A buoyancy block of rigid polyurethane foam (190 kg/m³, 83 mm thick) is held down on a robot's frame at four points. Foam holds no thread, so each point needs an anchor in the block's underside.

- An M6 x 20 screw comes from below through a 1.6 mm washer and a 4 mm steel tab. The block's underside rests on the tab.
- The anchor's axis lies 27 mm from the block's side face.
- Under water the block pulls upward with about 52 N at each point. If someone lifts the 42 kg robot by the block, one point may take half of that, 206 N.
- Always wet in use, in fresh water at 4 to 25 °C; the screw is stainless and is undone for service.
- Eight a year.

The anchor must spread a screw's pull over weak foam. A cylinder glued into a blind bore does that in shear along its whole side.

I turn it from PVC rod, which does not corrode, hardly takes up water and bonds well with epoxy. At 30 mm in diameter and 40 mm long it has 3,770 mm² of glued side. 206 N then gives 0.055 MPa, little for this foam. The diameter leaves 27 - 15 = 12 mm of foam to the block's side, and the length leaves 43 mm above.

The screw reaches 20 - 1.6 - 4 = 14.4 mm into the plug. The M6 thread is 18 mm deep in a hole drilled to 22 mm, so the screw cannot bottom.

A 1 mm chamfer round the threaded face leaves a groove for squeezed-out glue, so that the block still sits flat on its tab. Facing, drilling, tapping and parting take one chucking.

CAD program (CadQuery, mm):

```python
"""Foam plug, drawn upside down: its threaded face lies on z = 0 and looks up here, but down in the block's underside."""

import math
import cadquery as cq

PITCH = {2.5: 0.45, 3: 0.5, 4: 0.7, 5: 0.8, 6: 1, 8: 1.25, 10: 1.5, 12: 1.75, 20: 1.5, 30: 1.5}  # M20 and M30 are fine
DRILL_POINT = 118
PLUG_D, PLUG_L, PLUG_TAP = 30, 40, (6, 18, 22)


def tap(d, depth, drilled):
    """Blind threads, drawn at the major diameter, and the tap drill's hole beyond."""
    r = (d - PITCH[d]) / 2
    tip = drilled + r / math.tan(math.radians(DRILL_POINT / 2))
    return (
        cq.Workplane("XZ")
        .polyline([(0, 0), (d / 2, 0), (d / 2, -depth), (r, -depth), (r, -drilled), (0, -tip)])
        .close()
        .revolve(360, (0, 0), (0, 1))
    )


plug = (
    cq.Workplane("XY")
    .circle(PLUG_D / 2)
    .extrude(-PLUG_L)
    .faces(">Z")
    .edges()
    .chamfer(1)
    .cut(tap(*PLUG_TAP))
)

result = plug
```
